- Stands a thin mast upright on a drone's top plate. The mast carries a satellite antenna with a compass, so it must never turn.
- Mast: carbon tube, 5 mm outside, bonded in. Its lower end is 20 mm above the plate.
- Load on the mast: 50 g, centred 190 mm above the plate, under flight vibration.
- Plate: 3 mm thick, with a 4.5 mm hole on the mast's axis for an M4 x 12 screw from below. A 2.1 mm hole, 6.5 mm ahead of it, is for a 2 x 6 mm pin.
- Neighbouring fittings leave a radius of 15 mm round the axis.
- Quantity: 20 a year.

A single screw can hold the foot down but can't keep its heading, so the pin does that. Everything else is round, which makes this a lathe part in 6061.

The base is 22 mm across. For each g of sideways acceleration, 0.49 N at 190 mm tips it about its 11 mm radius and loads the screw with 8.5 N, which an M4 carries easily. From a 3 mm rim the base tapers to a 10 mm stem, which saves weight and still leaves 2 mm of metal round the pin's hole.

The stem ends 34 mm above the plate. That gives the mast a socket 14 mm deep, 5.1 mm in bore for the adhesive, with a chamfer to lead the tube in. From below, the M4 thread is 11 mm deep and takes 9 mm of screw. Its drilled hole ends 5 mm short of the socket, so adhesive can't reach the thread.

The model, in OpenSCAD:

```openscad
// Mast foot.

$fn = 96;
eps = 0.01;

TAP_DRILL = 3.3;  // M4
TAP_ROOM = 3;
LEAD_IN = 0.4;
MAST_D = 5;
MAST_SEAT_Z = 20;
MAST_FOOT_H = 34;
MAST_THREAD_D = 4;
MAST_THREAD = 11;
// [diameter, z]
MAST_FOOT_OUTSIDE = [[22, 0], [22, 3], [10, 9], [10, MAST_FOOT_H - 0.5], [9, MAST_FOOT_H]];
MAST_BORE = MAST_D + 0.1;
MAST_PIN_X = -6.5;  // keeps the compass on its heading
MAST_PIN_D = 2;
MAST_PIN_SEAT = 3;

// A solid turned piece about z, from its diameters and heights.
module turned(outside)
    rotate_extrude()
        polygon(concat(
            [[0, outside[0][1]]],
            [for (p = outside) [p[0] / 2, p[1]]],
            [[0, outside[len(outside) - 1][1]]]
        ));

// A blind hole down from z = 0, with the drill's point.
module drilled(d, depth)
    turned([[0, -depth - d / 2 / tan(59)], [d, -depth], [d, eps]]);

// A blind metric thread, drilled deeper than it is tapped.
module tapped(d, depth) {
    drilled(TAP_DRILL, depth + TAP_ROOM);
    translate([0, 0, -depth])
        cylinder(d = d, h = depth + eps);
}

// A flat-bottomed bore down from z = 0, with its lead-in.
module socket(d, depth)
    turned([[d, -depth], [d, -LEAD_IN], [d + 2 * LEAD_IN, 0], [d + 2 * LEAD_IN, eps]]);

module mast_foot()
    difference() {
        turned(MAST_FOOT_OUTSIDE);
        translate([0, 0, MAST_FOOT_H])
            socket(MAST_BORE, MAST_FOOT_H - MAST_SEAT_Z);
        mirror([0, 0, 1])
            tapped(MAST_THREAD_D, MAST_THREAD);
        translate([MAST_PIN_X, 0, 0])
            mirror([0, 0, 1])
                drilled(MAST_PIN_D + 0.05, MAST_PIN_SEAT + 0.5);
    }

mast_foot();
```
